Turning at 3,500 rpm under a lawn robot, this part carries three pivoting blades, each pulling outward with just under 30 N. Its hub lies on top, with a 10 mm pilot on the axis and three M3 threads on a 12 mm radius at 30°, 150° and 270°; the blades hang below on M4 screws on a 50 mm radius, reach 25 mm beyond their pivots and must be changeable from below with one key. It runs in wet grass inside a guard of 164 mm bore, and one is needed a year.

A flat round plate is enough. It is laser cut in one run, so that outline and holes share one centre and the disc starts out balanced.

To change a blade with one key, the nuts must stay put. Three M4 clinch nuts are pressed into 5.4 mm holes from above. That calls for a sheet softer than the nuts, and 5052 aluminium is soft enough and doesn't rust.

The 120 mm diameter leaves 7.3 mm of metal outside each nut hole, while the blades still reach 15 mm past the edge. The sheet is 1.9 mm thick, but the nut's shank fills only the top 0.9 mm of the hole, so a blade's pull presses there with 30 / (5.4 x 0.9) = 6.2 MPa, which is still little for 5052.

The centre hole is 10.2 mm for the hub's pilot. The three 3.4 mm screw holes lie midway between the blades in angle, so a key reaches them past the blades.

The model, in build123d:

```python
"""Cutter disc."""

from build123d import *

CLEAR = {2: 2.4, 2.5: 2.9, 3: 3.4, 4: 4.5, 5: 5.5, 6: 6.6}  # clearance holes
DISC_D = 120
DISC_T = 1.9
HUB_PILOT_D = 10
HUB_SCREW_R = 12
CLINCH_HOLE = 5.4  # M4 self-clinching nuts, so that a blade is changed with one key
BLADES, BLADE_PIVOT_R = 3, 50

with BuildPart() as disc:
    with BuildSketch():
        Circle(DISC_D / 2)
        Circle(HUB_PILOT_D / 2 + 0.1, mode=Mode.SUBTRACT)
        with PolarLocations(HUB_SCREW_R, BLADES, 30):
            Circle(CLEAR[3] / 2, mode=Mode.SUBTRACT)
        with PolarLocations(BLADE_PIVOT_R, BLADES, 90):
            Circle(CLINCH_HOLE / 2, mode=Mode.SUBTRACT)
    extrude(amount=-DISC_T)

result = disc.part
```
